- The right wall of a barbecue's upper part. It stands on the cart's top sheet and joins the panels around it.
- Datum: the wall's outer face, the cart top, and the cart's front plane.
- A hob well hooks over the wall from outside. Its top sheet's underside is 258.8 mm up, with a 1.2 mm inside bend. It brings up to 130 N down.
- A drip tray slides front to back, 80 N full. Its runner's underside is 30 mm up, from 24 to 36 mm inward.
- A door bracket lies on the cart top, 1 to 17 mm inward, back to 98 mm from the front.
- The rear panel's inner face is 575.2 mm from the front. A plate that joins the head to a cabinet beside it screws on through this panel, 210 and 230 mm up.
- The control panel and the fascia screw to the wall's outside, 24 to 64 mm from the front. A heat shield, 72 mm from the front, and a keeper over the tray's runner, its underside 32 mm up, screw to its inside: the shield's screws are 84 mm from the front, and the keeper's 21 mm up.
- The tray's front reaches back to 44 mm from the front, 11 to 35 mm up, and is as wide as the head, so the wall must stay behind it there.
- Warm air must escape. A cabinet may stand 4.8 mm outside.
- 1,500 a year.

One folded sheet can be wall, foot and tray rail together. From the wall a foot runs inward over the cart top, then turns up 30 mm as the rail, 33.7 mm inward, under the tray's runner. The wide foot starts 100 mm from the front, behind the door bracket. The rail carries on forward past the bracket on a narrow foot of its own, to 46 mm, so the tray is held further out.

The top edge stops 257.6 mm up, just below the hob well's bend, so that the well can seat. Two screws carry the well. At 65 N each they press on 0.8 mm sheet with about 20 MPa.

A 23 mm flange at the back takes the screws of the rear panel and the joining plate. Eighteen slots of 80 x 8 mm give about 113 cm² of vent, though a cabinet alongside throttles them. The like slots suit a turret punch with one tool. The material is 0.8 mm 430 stainless, folded on a press brake.

The part in CadQuery (millimetres):

```python
"""Head right side.

X is measured from the barbecue's middle, Y from the cart's front plane and Z from the ground.
The wall's outer face is at X 729.2, and the cart top at Z 652.
"""

import cadquery as cq

SHEET = 0.8
BEND = 2 * SHEET
FLANGE = 23
CLEAR, SEAT = 4.8, 12  # holes for M4 screws, and their distance from a panel's face
PILOT = 2.7
VENT_L, VENT_W, VENT_PITCH = 80, 8, (110, 20)
CART_X = 1468 / 2
DEPTH = 576
FLOOR = 118
APRON = 842
WORKTOP = 912
FACE = 9
REAR = DEPTH - SHEET
FIX_Y = (110, 310, 510)
TIE_PLATE_Z = 872
GAP = 3
TOP_GAP = 4
DOOR_Z = FLOOR + GAP
DOOR_H = 527
CART_TOP = DOOR_Z + DOOR_H + TOP_GAP
HEAD_X = 730
WEB_X = HEAD_X - SHEET
PANEL_Z = 699
PANEL_TOP = 838
TRAY_Y = 44
TRAY_X, TRAY_BACK, TRAY_RAIL = 693, 490, 682
TRAY_END = TRAY_BACK + 10
TRAY_MID, KEEPER_Z = (TRAY_Y + TRAY_END) / 2, TRAY_RAIL + 2
SHIELD_Y = 72
WELL_T = 1.2  # the well carries burner and pan, and keeps the burner in line with its injector
WALL_Y = (100, 544)
FIRE_MID = sum(WALL_Y) / 2
TOP = WORKTOP - 2 * WELL_T
RAIL = TRAY_X + 2.5


def both(value, centre=0):
    return centre - value, centre + value


# Screws through the rear flange, as (x, z)
PLATE_SCREWS = [(CART_X - 17, z) for z in both(10, TIE_PLATE_Z)]
REAR_SCREWS = [(CART_X - 17, z) for z in (680, 780)]
# Screws through the bottom flange, as (x, y)
HEAD_SCREWS = [(CART_X - 17, y) for y in (130, 480)]
# Screws through the web, as (y, z)
PANEL_SCREWS = [(24, z) for z in (PANEL_Z + 14, PANEL_TOP - 12)]
FASCIA_SCREWS = [(y, 880) for y in (24, 64)]
SHIELD_SCREWS = [(SHIELD_Y + SEAT, z) for z in (720, 815)]
KEEPER_SCREWS = [(y, KEEPER_Z - 11) for y in both(150, TRAY_MID)]
WELL_SCREWS = [(y, 897) for y in both(170, FIRE_MID)]


def fold(plane, length, points, t=SHEET):
    """Sheet with one square bend. The points trace its outer face, and the metal lies inside the bend."""
    start, corner, end = [cq.Vector(*p) for p in points]
    u, v = start - corner, end - corner
    first, second = u.Length, v.Length
    u, v = u.normalized(), v.normalized()

    def at(a, b):
        p = corner + u * a + v * b
        return p.x, p.y

    return (
        plane.moveTo(*at(first, 0))
        .lineTo(*at(2 * t, 0))
        .tangentArcPoint(at(0, 2 * t), relative=False)
        .lineTo(*at(0, second))
        .lineTo(*at(t, second))
        .lineTo(*at(t, 2 * t))
        .tangentArcPoint(at(2 * t, t), relative=False)
        .lineTo(*at(first, t))
        .close()
        .extrude(length)
    )


def holes(plane, points, d, reach=5):
    return plane.pushPoints(points).circle(d / 2).extrude(reach, both=True)


web = cq.Workplane("YZ", origin=(WEB_X, 0, 0))
rear = cq.Workplane("XZ", origin=(0, REAR, 0))
bottom = cq.Workplane("XY", origin=(0, 0, CART_TOP))

side = fold(
    cq.Workplane("XY", origin=(0, 0, CART_TOP + BEND)),
    TOP - CART_TOP - BEND,
    [(WEB_X, TRAY_Y), (WEB_X, REAR), (WEB_X - FLANGE, REAR)],
)
side = side.union(
    fold(
        cq.Workplane("XZ", origin=(0, 550, 0)),
        550 - 100,
        [(RAIL + 5, CART_TOP), (WEB_X, CART_TOP), (WEB_X, APRON)],
    )
)
# the rail runs on past the hinge bracket
side = side.union(
    fold(
        cq.Workplane("XZ", origin=(0, 550, 0)),
        550 - (TRAY_Y + 2),
        [(RAIL, TRAY_RAIL), (RAIL, CART_TOP), (RAIL + 14, CART_TOP)],
    )
)
side = side.union(
    cq.Workplane("XY", origin=(WEB_X - SHEET, FACE + 3, PANEL_Z)).box(
        SHEET, TRAY_Y - FACE - 3, TOP - PANEL_Z, centered=False
    )
)

vents = (
    web.center(FIX_Y[1], 775)
    .rarray(*VENT_PITCH, 3, 6)
    .slot2D(VENT_L, VENT_W)
    .extrude(3, both=True)
)

result = (
    side.cut(vents)
    .cut(holes(web, SHIELD_SCREWS + KEEPER_SCREWS, CLEAR))
    .cut(holes(web, PANEL_SCREWS + FASCIA_SCREWS + WELL_SCREWS, PILOT))
    .cut(holes(bottom, HEAD_SCREWS, PILOT))
    .cut(holes(rear, REAR_SCREWS + PLATE_SCREWS, PILOT))
)
```
